A small model servo needs its central body, which holds motor and gears between two covers. Datum: centre of the outline, z up from the base, all axes at y 0; mm.

- Covers: 28.5x13 outline, meeting at z 2.8 and 17.9; four 1.4 screws at x ±12.6, y ±4.85.
- Fixed pins: 1.47 at x -0.575 (25 N side load), 0.97 at x 5.8; both enter the top cover over its last 1.85.
- Gear 1: 10.42 wheel at z 15.6-16.7 on the first pin, resting at 15.5. Gear 2 rests at 18.4.
- Motor at x 5.425: 12 can, 10 over flats, front z 13.7, 4.0 boss; 2.34 pinion up to 16.7.
- Bearing 3x6x2.5 at x -7.75, top z 15.4; potentiometer below it, 8.8 over flats, 4.4 bush, seat z 10.9, two 1.4 screws at x -2.2, y ±3.1.
- Rubber lead grommet: neck 5.0x2.4 at z 2.8.
- Circuit board: upper face at z 4.2.
- 60 °C; 100,000 a year.

All the gear centres depend on this part, so one deck carries both pins, the bearing and the motor's pilot. It is injection moulded in PA6-GF30, stiff enough for 1.0 mm walls, with 0.5° draft.

Gear 1 runs in a 10.75 mm well, 0.165 mm clear all round, and rests on a small raised thrust face. The second pin stands almost over the motor, so a hood spans the pinion and holds that pin in a socket 1.0 mm deep. The sockets are 1.2% under pin size for a firm press.

From below, the motor's boss enters a 4.02 mm pilot, and its flats crush four ribs by up to 0.04 mm, which absorbs moulding scatter. The potentiometer seats on the bearing housing, and ribs seat the board.

Lips 2.3 mm high guide the top cover before the pins enter at 1.85 mm. The end wall is notched for the grommet, and the screws pass through 1.6 mm holes in the corners.

The part in build123d (millimetres):

```python
"""Middle case."""

import math
from collections import namedtuple
from build123d import *

CASE_L = 28.5
CASE_W = 13.0
CORNER_R = 0.9
ROOT_R = 0.3
WALL, DRAFT = 1.0, 0.5
LID_Z, SEAM_Z = 2.8, 17.9
SCREW_X, SCREW_Y = 12.6, 4.85
SCREW_HOLE = 1.6
PILOT_D = 1.1
LIP_T, LIP_PLAY, LEAD_IN, BREAK, MOULD_PLAY = 0.8, 0.05, 0.3, 0.1, 0.1
LIP_H, LIP_X, LIP_L = 2.3, 9.9, 2.0  # the lips guide the top cover before the pins enter it
NECK_W = 5.0
NOTCH_H = 2.1
Mesh = namedtuple("Mesh", "module pinion wheel shift tip_cut root_cut face backlash")
MESH_1 = Mesh(0.2, 9, 51, 0.45, 0.1, 0.15, 1.1, 0.04)
MESH_3 = Mesh(0.25, 11, 40, 0.35, 0, 0.1, 1.6, 0.04)
MESH_4 = Mesh(0.35, 12, 29, 0.3, 0, 0.1, 2.6, 0.035)
WHEEL_GAP = 0.2
THRUST_H = 0.1
THRUST_D = 2.6
MIDDLE_BORE, END_BORE, PIN_PLAY, FINE_LEAD_IN = 1.5, 1.0, 0.03, 0.15
MIDDLE_PIN_D, END_PIN_D = MIDDLE_BORE - PIN_PLAY, END_BORE - PIN_PLAY
SKIN = 0.5
DECK_PRESS = 0.012
BEARING_PRESS = 0.04
OUT_X = -CASE_L / 2 + CASE_W / 2
MIDDLE_X = OUT_X + MESH_4.module * (MESH_4.pinion + MESH_4.wheel) / 2
END_X = MIDDLE_X + MESH_3.module * (MESH_3.pinion + MESH_3.wheel) / 2
MOTOR_X = MIDDLE_X + MESH_1.module * (MESH_1.pinion + MESH_1.wheel) / 2
DECK_Z, MOTOR_Z, WELL_Z, WELL_D = 16.7, 13.7, 15.4, 10.75  # underside of the deck, seat of the motor, and the well of gear 1
HOOD_D, HOOD_BORE, HOOD_ROOM_Z, HOOD_Z = 5.2, 3.2, 16.9, 18.4  # the hood over the motor pinion carries the end pin
MIDDLE_PIN_Z, END_PIN_Z = MOTOR_Z + SKIN, HOOD_ROOM_Z + SKIN
GEAR_1_Z = WELL_Z + THRUST_H
LOWER_BEARING = (3.0, 6.0, 2.5)
LOWER_Z = WELL_Z - LOWER_BEARING[2]
MOTOR_FLATS = 10.0
MOTOR_BOSS_D = 4.0
MOTOR_BOSS_H = 0.7
PILOT_PLAY, CRUSH_X, CRUSH_D, CRUSH_L, CRUSH_BITE = 0.02, 2.3, 1.2, 6.0, 0.04  # the boss centres the motor, and ribs grip its flats
POT_FLATS = 8.8
POT_BUSH_D = 4.4
POT_Z = 10.9
POT_LUG_Y = 3.1
POT_BOSS_D = 3.0
POT_PILOT_DEPTH = 4.0
COLUMN_R, RIB_T, RIB_SPAN, REAR_RIB_X = 1.55, 0.9, 2.8, -2.2
BOARD_Z = 3.4
BOARD_T = 0.8
ON_BASE = (Align.CENTER, Align.CENTER, Align.MIN)
SCREWS = [(sx * SCREW_X, sy * SCREW_Y) for sx in (-1, 1) for sy in (-1, 1)]
POT_SCREWS = [(REAR_RIB_X, side * POT_LUG_Y) for side in (-1, 1)]
SLOPE = math.tan(math.radians(DRAFT))


def level(z):
    return Plane.XY.offset(z)


def plan(z, length, width, radius, x=0.0):
    """A rectangle with round corners at the height z."""
    with BuildSketch(level(z)) as sketch:
        with Locations((x, 0)):
            RectangleRounded(length, width, radius)
    return sketch.sketch


def disc(z, diameter, x=0.0):
    with BuildSketch(level(z)) as sketch:
        with Locations((x, 0)):
            Circle(diameter / 2)
    return sketch.sketch


def corners(z, radius):
    """The four corners of the case, each rounded about its screw."""
    size = 4 * radius
    with BuildSketch(level(z)) as sketch:
        with Locations(*[(x + math.copysign(radius, x), y + math.copysign(radius, y)) for x, y in SCREWS]):
            RectangleRounded(size, size, radius)
    return sketch.sketch


def room(z, boss_r):
    """The inside of a shell at its mouth, between the four screw bosses."""
    with BuildSketch(level(z)) as sketch:
        Rectangle(CASE_L - 2 * WALL, CASE_W - 2 * WALL)
        add(corners(0, boss_r), mode=Mode.SUBTRACT)
        on_wall = [v for v in sketch.vertices() if max(abs(v.X) - CASE_L / 2, abs(v.Y) - CASE_W / 2) > -WALL - 0.001]
        fillet(on_wall, ROOT_R)
    return sketch.sketch


def tapered(sketch, height, angle=DRAFT):
    """The sketch extruded up, or down if the height is negative, with draft on its sides."""
    way = (0, 0, math.copysign(1, height))
    with BuildPart() as prism:
        extrude(sketch, abs(height), dir=way)
        sides = [f for f in prism.faces() if abs(f.normal_at().Z) < 0.5]
        draft(sides, Plane((0, 0, sketch.center().Z), z_dir=way), angle)
    return prism.part


def turned(*points):
    """Half the section of a turned piece, from (diameter, z) pairs."""
    with BuildSketch(Plane.XZ) as sketch:
        with BuildLine():
            Polyline([(d / 2, z) for d, z in points], close=True)
        make_face()
    return sketch.sketch


def mouth(z, diameter, x=0.0, y=0.0, up=1, size=LEAD_IN):
    """The lead-in of a bore that opens at the height z."""
    return Solid.make_cone(diameter / 2 + size, diameter / 2 - size, 2 * size, Plane((x, y, z), z_dir=(0, 0, -up)))


def pinion_room():
    """The pilot for the motor's boss and the room of its pinion, which opens sideways into the well of gear 1."""
    pilot_d, pilot_z = MOTOR_BOSS_D + PILOT_PLAY, MOTOR_Z + MOTOR_BOSS_H + WHEEL_GAP
    with BuildPart() as hollow:
        extrude(disc(MOTOR_Z, pilot_d, MOTOR_X), pilot_z - MOTOR_Z)
        add(mouth(MOTOR_Z, pilot_d, MOTOR_X, up=-1, size=FINE_LEAD_IN))
        extrude(disc(pilot_z, HOOD_BORE, MOTOR_X), HOOD_ROOM_Z - pilot_z)
    return hollow.part


def crush_rib():
    """A round rib with a pointed nose; it hangs from its origin."""
    tip_d, nose_l = CRUSH_D - 2 * SLOPE * CRUSH_L, CRUSH_D
    with BuildPart() as rib:
        revolve(turned((0, 0), (CRUSH_D, 0), (tip_d, -CRUSH_L), (0, -CRUSH_L - nose_l)), Axis.Z)
    return rib.part


with BuildPart() as lower_room:
    add(tapered(room(LID_Z, COLUMN_R), DECK_Z - LID_Z))
    # Floor of the well, boss of the middle pin, and the motor's seat with four ribs that grip its flats
    add(tapered(disc(DECK_Z, WELL_D + 2 * WALL, MIDDLE_X), WELL_Z - WALL - DECK_Z), mode=Mode.SUBTRACT)
    with BuildSketch(level(DECK_Z)) as seats:
        with Locations((MIDDLE_X, 0)):
            Circle(MIDDLE_PIN_D / 2 + WALL)
        with Locations((MOTOR_X, 0)):
            Circle(MOTOR_BOSS_D / 2 + WALL)
            with GridLocations(2 * CRUSH_X, 1, 2, 1):
                Rectangle(CRUSH_D + BREAK, CASE_W)
    add([tapered(seat, MOTOR_Z - DECK_Z) for seat in seats.sketch.faces()], mode=Mode.SUBTRACT)
    with Locations((MOTOR_X, 0, MOTOR_Z)):
        with GridLocations(2 * CRUSH_X, MOTOR_FLATS - 2 * CRUSH_BITE + CRUSH_D, 2, 2):
            add(crush_rib(), mode=Mode.SUBTRACT)
    # Housing of the lower bearing, which ends in the potentiometer's seat
    add(tapered(disc(DECK_Z, LOWER_BEARING[1] + 2 * (WALL + BREAK), OUT_X), POT_Z - DECK_Z), mode=Mode.SUBTRACT)
    # Ribs that guide the potentiometer and seat the board, and the bosses of the potentiometer's screws
    rib_l = DECK_Z - BOARD_Z - BOARD_T
    rib_t, rib_y = RIB_T + 2 * SLOPE * rib_l, POT_FLATS / 2 + MOULD_PLAY - SLOPE * (DECK_Z - POT_Z) + WALL
    rib_places = (OUT_X - RIB_SPAN / 2, OUT_X + RIB_SPAN / 2, REAR_RIB_X)
    with BuildSketch(level(DECK_Z)) as ribs:
        with Locations(*[(x, side * rib_y) for x in rib_places for side in (-1, 1)]):
            Rectangle(rib_t, 2 * WALL)
    add([tapered(rib, -rib_l) for rib in ribs.sketch.faces()], mode=Mode.SUBTRACT)
    with BuildSketch(level(DECK_Z)) as gussets:
        with Locations(*[(x, 0) for x in rib_places]):
            Rectangle(rib_t, CASE_W)
        with Locations(*POT_SCREWS):
            Circle(POT_BOSS_D / 2)
    add([tapered(gusset, POT_Z - DECK_Z) for gusset in gussets.sketch.faces()], mode=Mode.SUBTRACT)

with BuildPart() as case:
    extrude(plan(LID_Z, CASE_L, CASE_W, CORNER_R), SEAM_Z - LID_Z, taper=DRAFT)
    add(lower_room.part, mode=Mode.SUBTRACT)
    with Locations((-CASE_L / 2, 0, LID_Z)):  # notch for the strain relief
        Box(3 * WALL, NECK_W, NOTCH_H, mode=Mode.SUBTRACT)

    # Gear deck: the hood, the well of gear 1 with its thrust face, and the sockets of the two pins
    extrude(disc(SEAM_Z, HOOD_D, END_X), HOOD_Z - SEAM_Z, taper=DRAFT)
    extrude(disc(WELL_Z, WELL_D, MIDDLE_X), HOOD_Z - WELL_Z, mode=Mode.SUBTRACT)
    extrude(disc(WELL_Z, THRUST_D, MIDDLE_X), THRUST_H)
    add(pinion_room(), mode=Mode.SUBTRACT)
    for x, diameter, floor, top in ((MIDDLE_X, MIDDLE_PIN_D, MIDDLE_PIN_Z, GEAR_1_Z), (END_X, END_PIN_D, END_PIN_Z, HOOD_Z)):
        extrude(disc(floor, diameter * (1 - DECK_PRESS), x), top - floor, mode=Mode.SUBTRACT)
        add(mouth(top, diameter * (1 - DECK_PRESS), x, size=FINE_LEAD_IN), mode=Mode.SUBTRACT)

    # Seats of the lower bearing and the potentiometer's bush
    extrude(disc(LOWER_Z, LOWER_BEARING[1] - BEARING_PRESS, OUT_X), SEAM_Z - LOWER_Z, mode=Mode.SUBTRACT)
    extrude(disc(WELL_Z, LOWER_BEARING[1] + 2 * LEAD_IN, OUT_X), SEAM_Z - WELL_Z, mode=Mode.SUBTRACT)
    add(mouth(WELL_Z, LOWER_BEARING[1] - BEARING_PRESS, OUT_X), mode=Mode.SUBTRACT)
    extrude(disc(POT_Z, POT_BUSH_D + MOULD_PLAY, OUT_X), LOWER_Z - POT_Z, mode=Mode.SUBTRACT)
    add(mouth(POT_Z, POT_BUSH_D + MOULD_PLAY, OUT_X, up=-1), mode=Mode.SUBTRACT)
    with Locations(*[(x, y, POT_Z) for x, y in POT_SCREWS]):
        Cylinder(PILOT_D / 2, POT_PILOT_DEPTH, align=ON_BASE, mode=Mode.SUBTRACT)
    add([mouth(POT_Z, PILOT_D, x, y, up=-1) for x, y in POT_SCREWS], mode=Mode.SUBTRACT)

    # Lips that locate the top cover
    lip_x, lip_y = (size / 2 - WALL - LIP_PLAY - LIP_T / 2 for size in (CASE_L, CASE_W))
    with BuildPart() as lips:
        with Locations((0, 0, SEAM_Z)):
            with GridLocations(2 * lip_x, 1, 2, 1):
                Box(LIP_T, SCREW_Y, LIP_H, align=ON_BASE)
            with GridLocations(2 * LIP_X, 2 * lip_y, 2, 2):
                Box(LIP_L, LIP_T, LIP_H, align=ON_BASE)
        chamfer(lips.edges().group_by(Axis.Z)[-1], LEAD_IN)

    with Locations(*[(x, y, LID_Z) for x, y in SCREWS]):
        Cylinder(SCREW_HOLE / 2, SEAM_Z - LID_Z, align=ON_BASE, mode=Mode.SUBTRACT)

result = case.part
```
